Design the sliding foot that holds up the tail of a small indoor robot. It screws on to an M6 × 1 stud, 15 mm long, below a 12 mm post whose end face is 22 mm above the floor. It carries 3.3 N and slides in any direction, at up to 0.6 m/s when the robot drives straight and 1.2 m/s when it spins on the spot, over hard floors, carpet edges and sills 6.4 mm high. The drive wheels have about 5 N to push it over an edge when the robot drives straight. When it spins, that leaves 2.3 N at the foot, which is 190.5 mm behind the axle, while each wheel is 87.5 mm from the middle. Reckon with a friction of 0.3, and with 200 pieces a year.

Acetal slides well without grease and turns cleanly, and 200 round pieces don't need a mould.

The underside is a cone, so an edge meets the same ramp from every side. At 45° the push would be 3.3 × tan(45° + 17°) = 6.2 N, more than the wheels have. At 30° it is 3.5 N. From a 4 mm sole out to the 32 mm rim, that slope rises 8.1 mm, which clears the 6.4 mm sill. A 4 mm radius blends the sole into the cone.

The part as drawn misses one need. The 3.5 N is within reach when the robot drives straight, but not in a spin, where the foot gets 5 × 87.5 / 190.5 = 2.3 N. A robot that starts to turn with its foot against an edge stays there. The ramp must drop to 15°, which takes 3.3 × tan(15° + 17°) = 2.1 N, and the rim must grow to 64 mm to keep a rise of 8 mm. Above a rim 1 mm thick, the body must then be cut back to a 16 mm boss, so that it weighs about the same as now, 19 g.

The body is 22 mm high to meet the post. Its thread is 16.5 mm deep, so the 15 mm stud never bottoms and the post's shoulder seats on the top face. The drilled hole stops at 18 mm, which leaves 4 mm of acetal below it. About 1.7 mm of that can wear away before the cone is lower than the sill.

The model, in OpenSCAD:

```openscad
// Drag button. Hangs from z = 0; its flat cone is a ramp for sills and carpet edges from every side.

$fn = 96;

button_d = 32;
button_h = 22;
button_thread_l = 16.5;
button_drill_l = 18;
button_sole_d = 4;
button_ramp = 30;
button_blend = 4;
button_rise = (button_d - button_sole_d) / 2 * tan(button_ramp);  // higher than a 6.4 mm door sill
post_edge = 0.5;
stud_d = 6;
stud_pitch = 1;
eps = 0.01;

module button_profile() {
    blend_x = button_sole_d / 2 - button_blend * tan(button_ramp / 2);
    blend_steps = 10;

    polygon(concat(
        [[0, 0], [0, -button_h]],
        // blend between sole and ramp
        [for (i = [0 : blend_steps])
            let (a = -90 + button_ramp * i / blend_steps)
            [blend_x + button_blend * cos(a), button_blend - button_h + button_blend * sin(a)]],
        [[button_d / 2, button_rise - button_h],
         [button_d / 2, -post_edge],
         [button_d / 2 - post_edge, 0]]
    ));
}

module stud_hole() {
    sink_r = stud_d / 2 + 0.4;

    // tap drill
    translate([0, 0, -button_drill_l])
        cylinder(d = stud_d - stud_pitch, h = button_drill_l + eps);
    // 90 degree countersink
    translate([0, 0, -sink_r])
        cylinder(r1 = 0, r2 = sink_r + eps, h = sink_r + eps);
    // thread
    translate([0, 0, -button_thread_l])
        cylinder(d = stud_d, h = button_thread_l + eps);
}

module button() {
    difference() {
        rotate_extrude() button_profile();
        stud_hole();
    }
}

button();
```
